A laser scanner hangs in a slot that runs round a vehicle's nose. The slot needs a back wall that keeps dirt and fingers out of the electrics yet leaves the scanner a view of at least 220 degrees.

Measure from the scanner's axis and the slot's floor. The scanner's body is 46 mm across. The slot's ceiling is 60 mm up; floor and ceiling are steel sheet. At the sides the slot ends 172 mm behind the axis, where the wall must meet the shell's inner faces, 228.5 mm to either side. Behind it a chassis member has its front corners 111 mm to each side and 116 mm back. The shell is lowered past this member, so leave several millimetres. A clip for a thin cable sits behind the wall, 185 mm to the left and 7 mm up, on an M2.5 screw.

300 a year, for indoor use.

A flat wall between the slot's ends would leave the chassis member standing in the slot. So the wall is a shallow vee: a flat about 59 mm wide, 57 mm behind the axis, with flanks swept back 30 degrees to the slot's ends.

The scanner then sees past the flanks to the ends, atan(172/228.5) = 37 degrees behind square on each side, or about 254 degrees in all. The member's corners stay about 9 mm behind the sheet.

It is 1.52 mm mild steel, laser-cut, with two bends. It welds to the shell, floor and ceiling and takes paint with them. Its height is the slot's full 60 mm, so it closes the slot without flanges. A 2.9 mm hole takes the clip's screw.

The part in build123d (millimetres):

```python
"""Slot wall. The origin lies on the slot's floor, 326 mm behind the scanner's axis; the nose points to -y and the left side to +x.
SLOT_Z0, SLOT_Z1 and CLIP_SCREW_Z are heights above the ground."""

import math
from build123d import *

SHEET = 1.52
CLEAR = {2.5: 2.9, 3: 3.4, 4: 4.5, 5: 5.5, 6: 6.6}  # ISO 273 medium
WIDTH = 460
IN_X = WIDTH / 2 - SHEET
SLOT_Z0, SLOT_Z1, SLOT_END, VEE_FRONT, VEE_ANGLE = 158, 218, -154, -269, 30
VEE_SLOPE = math.tan(math.radians(VEE_ANGLE))
VEE_HALF = IN_X - (SLOT_END - VEE_FRONT) / VEE_SLOPE
CLIP_SCREW_X, CLIP_SCREW_Z = 185, 165
UP = (0, 0, 1)
LEFT = (1, 0, 0)
REAR = (0, 1, 0)


def place(x, y, z, way=UP, along=None):
    """A place whose own z points the given way."""
    return Plane((x, y, z), x_dir=along or (REAR if way[0] else LEFT), z_dir=way).location


def folded(points, thickness, radius):
    """The section of a bent strip whose middle line runs through the points."""
    points = [Vector(p) for p in points]
    ways = [(b - a).normalized() for a, b in zip(points, points[1:])]
    left, right, rounds = [], [], []
    for k, point in enumerate(points):
        before, after = ways[max(k - 1, 0)], ways[min(k, len(ways) - 1)]
        mitre = Vector(-before.Y - after.Y, before.X + after.X) * (thickness / 2 / (1 + before.dot(after)))
        left.append(point + mitre)
        right.append(point - mitre)
        if 0 < k < len(ways):
            inner, outer = (left[-1], right[-1]) if before.cross(after).Z > 0 else (right[-1], left[-1])
            rounds += [(inner, radius), (outer, radius + thickness)]
    with BuildSketch() as section:
        Polygon(*right, *left[::-1], align=None)
        for corner, size in rounds:
            fillet(section.vertices().sort_by_distance(corner)[0], size)
    return section.sketch


def vee_line(behind, reach=IN_X):
    """The slot's back wall in plan, so far behind its face."""
    angle = math.radians(VEE_ANGLE)
    knee = (VEE_HALF - behind * math.tan(angle / 2), VEE_FRONT + behind)
    end = (reach - behind * math.sin(angle), SLOT_END + (reach - IN_X) * VEE_SLOPE + behind * math.cos(angle))
    return [(-end[0], end[1]), (-knee[0], knee[1]), knee, end]


VEE_OUT = (math.sin(math.radians(VEE_ANGLE)), -math.cos(math.radians(VEE_ANGLE)), 0)
CLIP_SCREW = place(CLIP_SCREW_X, SLOT_END - (IN_X - CLIP_SCREW_X) * VEE_SLOPE, CLIP_SCREW_Z, VEE_OUT, (VEE_OUT[1], -VEE_OUT[0], 0))

with BuildPart() as wall:
    extrude(folded(vee_line(SHEET / 2), SHEET, SHEET), amount=SLOT_Z1 - SLOT_Z0, dir=UP)
    with Locations(Pos(0, 0, -SLOT_Z0) * CLIP_SCREW):
        Hole(CLEAR[2.5] / 2, 2 * SHEET)

result = wall.part
```
